- Swivel pin of the front caster on a 3.75 kg floor robot; 60,000 a year.
- Datum: the seat in the plastic fork, z up.
- Fork: bore 4.96 mm from z = 0 to 5.5, to be gripped firmly. Below the seat is a pocket 8.1 mm wide; the roller passes 2 mm under the seat.
- A 1 mm washer lies on the fork.
- Chassis: a plastic sleeve, bore 5.2 mm, from z = 6.5 to 18.5, in which the pin turns. Above it 8 mm are free, reachable during assembly.
- The robot's weight goes through the washer. When the robot is lifted, the caster must stay on.
- Worst side load: 57 N, the drives' peak push, at the roller's axle, 14.5 mm below the seat.
- Damp floors, hair and grit.

The side load decides the diameter. At the sleeve's mouth it bends the pin with 57 × (14.5 + 6.5) = 1,200 N mm, which is 98 MPa in a 5 mm shank. Soft cold-heading steel bears that, and 5 mm presses into the fork's 4.96 bore and runs free in the 5.2 sleeve.

An 8 mm head, 1.5 thick, bears on the fork's seat and stays clear of the roller. The pin is 21 mm long under the head. A groove 4 mm in diameter and 0.75 wide, at 18.7 mm, takes a standard retaining clip just above the sleeve, with 0.2 mm of end play. The clip only carries the caster's own weight.

Heading forms head and shank from wire without chips, and the groove is rolled in. Zinc plating protects against wet floors. Both ends have 0.4 mm chamfers; the upper one leads the pin into the fork and sleeve.

The part in build123d (millimetres):

```python
"""Caster stem."""

from build123d import *

DRAFT = 1
RUN = 0.2  # play of a moulded running fit
STEM_D = 5
STEM_FOOT_Z = 27.5
STEM_CLIP_Z = 46


def disc(d, at=(0, 0)):
    with BuildSketch() as sketch:
        with Locations(at):
            Circle(d / 2)
    return sketch.sketch


def ring(outer, inner, at=(0, 0)):
    return disc(outer, at) - disc(inner, at)


def outline(*points, r=0):
    """A closed outline. A point with a third number is reached by an arc of that radius, clockwise if positive; r rounds all corners."""
    with BuildSketch() as sketch:
        with BuildLine():
            for start, end in zip(points, points[1:] + points[:1]):
                RadiusArc(start[:2], end[:2], end[2]) if len(end) == 3 else Line(start[:2], end)
        make_face()
        if r:
            fillet(sketch.vertices(), r)
    return sketch.sketch


def drafted(sketches, z0, z1, draft=DRAFT):
    """The extrusions of sketches from z0 to z1, narrowing by their draft."""
    out = []
    for face in (face for sketch in (sketches if isinstance(sketches, list) else [sketches]) for face in sketch.faces()):
        solid = Solid.extrude(face.moved(Location((0, 0, z0))), (0, 0, z1 - z0))
        walls = [wall for wall in solid.faces() if abs(wall.normal_at().Z) < 0.5]
        out.append(solid.draft(walls, Plane((0, 0, z0), z_dir=(0, 0, z1 - z0)), draft) if draft else solid)
    return out


def pocket(sketches, z0, z1, draft=DRAFT):
    add(drafted(sketches, z0, z1, draft), mode=Mode.SUBTRACT)


def feature(solid, mode):
    """Adds or cuts a solid at each active location."""
    return solid if mode == Mode.PRIVATE else add(solid, mode=mode)


def turned(*profile, mode=Mode.ADD):
    """A profile (r, z) revolved about z."""
    return feature(revolve(Plane.XZ * outline(*profile), Axis.Z, mode=Mode.PRIVATE), mode)


STEM_HEAD, STEM_L, STEM_GROOVE = (8, 1.5), STEM_CLIP_Z + 2.5 - STEM_FOOT_Z, (4, STEM_CLIP_Z + RUN - STEM_FOOT_Z, 0.75)  # groove for DIN 6799 4


def stem_profile():
    r, head = STEM_D / 2, STEM_HEAD[0] / 2
    return (0, -STEM_HEAD[1]), (head - 0.4, -STEM_HEAD[1]), (head, 0.4 - STEM_HEAD[1]), (head, 0), (r, 0), (r, STEM_L - 0.4), (r - 0.4, STEM_L), (0, STEM_L)


d, z, width = STEM_GROOVE
with BuildPart() as stem:
    turned(*stem_profile())
    pocket(ring(STEM_D + 1, d), z, z + width, 0)

result = stem.part
```
